- One leg of the A-frame that joins a screed's working head to its lift linkage.
- Datum: the lift arm's 20 mm pin, on the machine's centre plane; x toward the tail, z up.
- At the arm pin the leg's inner face is 145 mm from the centre plane. At the top link's 12 mm bolt (x = -3, z = 327) it is 10.5 mm.
- Two cross tubes of 42 mm pass through at x = -145 and +38, z = -160, and are fixed to the leg.
- A cross plate, 6.35 mm thick and 85 mm high, is welded between the two legs at x = 63, with its middle at z = -82.
- Two bars, 20 mm wide, vibrate beneath at x = -107 and -1, with their tops at z = -190. Keep about 10 mm clear.
- Peak load on this leg, along x: 1,200 N at the top bolt, 2,700 N at the arm pin.
- Each kilogram costs the operator 9 N of hand force.
- 200 a year.

The leg must stand wide at the arm and close at the top, so it is one plate with two opposite bends of 29 degrees. That saves a welded joint in a shaken frame.

Weight calls for aluminium. 5052-H32 takes an 8 mm inside radius at 6.35 mm thickness; 6061-T6 would be likely to crack there.

Above the lower bend, the top bolt's load lies nearly in the plate's plane. Just above the arm pin, at that bend, the plate is 137 mm wide. There 1,200 N acting 287 mm higher gives 344 N m on 19,900 mm³, or 17 MPa. The plate can therefore taper to an ear 70 mm wide at the top bolt.

Below that bend the same load acts 134.5 mm inboard of the plate, and twists it with up to 161 N m. On 137 by 6.35 mm that is 88 MPa of shear, or 153 MPa together with the bending; 5052-H32 may yield at 160 MPa. So the twist governs, and leaves almost nothing in hand. Beside the welds of tubes and cross plate, where heat takes about half of the alloy's yield strength, this sum does not clear the plate; the top bolt, which clamps the two legs together, relieves it by an amount not counted here. Before the series, hold a welded frame by its cross tubes and pull the top bolt with 2,400 N along x, the peak for both legs. If the frame stays bent, the plate must be 9.5 mm thick, with bends of 16 mm inside radius. With both legs so, the arm's pin must be 6.3 mm longer between its circlips, and the top bolt 60 mm long instead of 50, or its lock nut will not grip.

The tube holes are 42.3 mm, for a sliding fit before welding. Between them the lower edge is arched by 16 mm, which keeps the vibrating bars about 10 mm away. The pin holes are finished after welding, in line with those of the opposite leg.

CAD program (build123d, mm):

```python
"""Far tower plate."""

import math
from build123d import *

PLATE = 6.35
FOLD_R, PLATE_FOLD_R = 2, 8  # inside bend radii
ARM_PIN = 20
HEAD_PIVOT, APEX = (-1390, 450), (-1393, 777)
BALL_W = 16
WASHER_T = 2.5
APEX_GAP, BOLT_HOLE = BALL_W + 2 * WASHER_T, 12.2
BAR_X = (-1535, -1352)
BAR_Z = 290
BAR_D = 42
BAR_HOLE = BAR_D + 0.3  # for the two cross tubes, which pass through the leg and are welded to it
TOWER_GAP, TOWER_LOW, KNEE_Z, EAR_Z, EAR_R = 290, 259, 490, 735, 35  # the A-frame
ARCH_X, ARCH_H = (-1522, -1365), 16  # the arch's legs clear the vibrating bars by 10
TOWER_KNEE_X = (-1472, -1335)
TOWER_BACK_X = -1316
TOWER_SECTION = [(y + PLATE, z - BAR_Z) for y, z in ((TOWER_GAP / 2, TOWER_LOW), (TOWER_GAP / 2, KNEE_Z), (APEX_GAP / 2, EAR_Z), (APEX_GAP / 2, APEX[1] + EAR_R))]
X, Y, Z = Vector(1, 0, 0), Vector(0, 1, 0), Vector(0, 0, 1)


def outline(*corners):
    """A polygon through (x, y), or (x, y, r) for a round corner."""
    turn = sum(a[0] * b[1] - a[1] * b[0] for a, b in zip(corners, corners[1:] + corners[:1]))
    face = Face(Wire.make_polygon([(c[0], c[1], 0) for c in (corners if turn > 0 else corners[::-1])]))
    for c in corners:
        if len(c) > 2:
            face = face.fillet_2d(c[2], [face.vertices().sort_by_distance((c[0], c[1], 0))[0]])
    return face


def shifted(origin, *corners):
    return outline(*((c[0] - origin[0], c[1] - origin[1], *c[2:]) for c in corners))


def folded(section, t, r=FOLD_R):
    """The cut through a folded sheet, in the XZ plane."""
    points = [Vector(*p) for p in section]
    left = [Z.cross((b - a).normalized()) for a, b in zip(points, points[1:])]
    outer, inner = [section[0]], [tuple(points[0] + left[0] * t)[:2]]
    for p, a, b in zip(points[1:], left, left[1:]):
        q, inward = p + (a + b) * (t / (1 + a.dot(b))), a.cross(b).Z > 0
        outer.append((p.X, p.Y, r + t if inward else r))
        inner.append((q.X, q.Y, r if inward else r + t))
    return Plane.XZ * outline(*outer, section[-1], tuple(points[-1] + left[-1] * t)[:2], *inner[::-1])


def at(point, way, across=None):
    """A place at point with its z along way."""
    return Plane(tuple(point), x_dir=across or (Y if abs(Vector(way).X) > 0.99 else X), z_dir=way).location


def make_near_tower_plate():
    """A leg of the A-frame. Its y runs toward the tail, from the arm's pin; z = 0 is at the cross tubes."""
    origin, (front, back), (apex_x, apex_z) = (HEAD_PIVOT[0], BAR_Z), TOWER_KNEE_X, APEX
    toe, (leg_y, _), knee, ear, _ = BAR_X[0] - EAR_R, *TOWER_SECTION
    leg, top = Plane((leg_y, 0, 0), x_dir=Y, z_dir=X), Plane((ear[0], 0, 0), x_dir=Y, z_dir=X)
    rise, long = Vector(ear[0] - knee[0], 0, ear[1] - knee[1]).normalized(), math.dist(knee, ear)
    lean = Plane((knee[0], 0, knee[1]), x_dir=Y, z_dir=Y.cross(rise))
    with BuildPart() as plate:
        extrude(Pos(0, toe - origin[0], 0) * folded(TOWER_SECTION, PLATE, PLATE_FOLD_R), amount=TOWER_BACK_X - toe, dir=Y)
        around = shifted(origin, (toe - 9, TOWER_LOW - 9), (TOWER_BACK_X + 9, TOWER_LOW - 9), (TOWER_BACK_X + 9, KNEE_Z + 6), (toe - 9, KNEE_Z + 6))
        arch = (ARCH_X[0], TOWER_LOW, 15), (ARCH_X[0] + ARCH_H, TOWER_LOW + ARCH_H, 10), (ARCH_X[1] - ARCH_H, TOWER_LOW + ARCH_H, 10), (ARCH_X[1], TOWER_LOW, 15)
        kept = shifted(origin, (toe, TOWER_LOW, 31), *arch, (TOWER_BACK_X, TOWER_LOW, 30), (TOWER_BACK_X, KNEE_Z - 50, 30), (back, KNEE_Z - 10), (back, KNEE_Z + 20), (front, KNEE_Z + 20), (front, BAR_Z + EAR_R, 25), (toe, BAR_Z + EAR_R, 33))
        extrude(leg * (around - kept), amount=20, both=True, mode=Mode.SUBTRACT)
        for low, high, out in ((front, apex_x - EAR_R, toe - 9), (back, apex_x + EAR_R, TOWER_BACK_X + 9)):
            extrude(lean * shifted((origin[0], 0), (low, 0), (low, 10), (high, long - 10), (high, long + 10), (out, long + 10), (out, 0)), amount=20, both=True, mode=Mode.SUBTRACT)
        around = shifted(origin, (toe - 9, EAR_Z - 4), (TOWER_BACK_X + 9, EAR_Z - 4), (TOWER_BACK_X + 9, apex_z + 50), (toe - 9, apex_z + 50))
        kept = shifted(origin, (apex_x - EAR_R, EAR_Z - 9), (apex_x + EAR_R, EAR_Z - 9), (apex_x + EAR_R, apex_z + EAR_R, EAR_R - 1), (apex_x - EAR_R, apex_z + EAR_R, EAR_R - 1))
        extrude(top * (around - kept), amount=10, both=True, mode=Mode.SUBTRACT)
        for d, (x, z) in (*((BAR_HOLE, (x, BAR_Z)) for x in BAR_X), (ARM_PIN, HEAD_PIVOT), (BOLT_HOLE, APEX)):
            with Locations(at((0, x - origin[0], z - BAR_Z), X)):
                Hole(d / 2)
    return plate.part


with BuildPart() as plate:
    add(mirror(make_near_tower_plate(), Plane.YZ, mode=Mode.PRIVATE))

result = plate.part
```
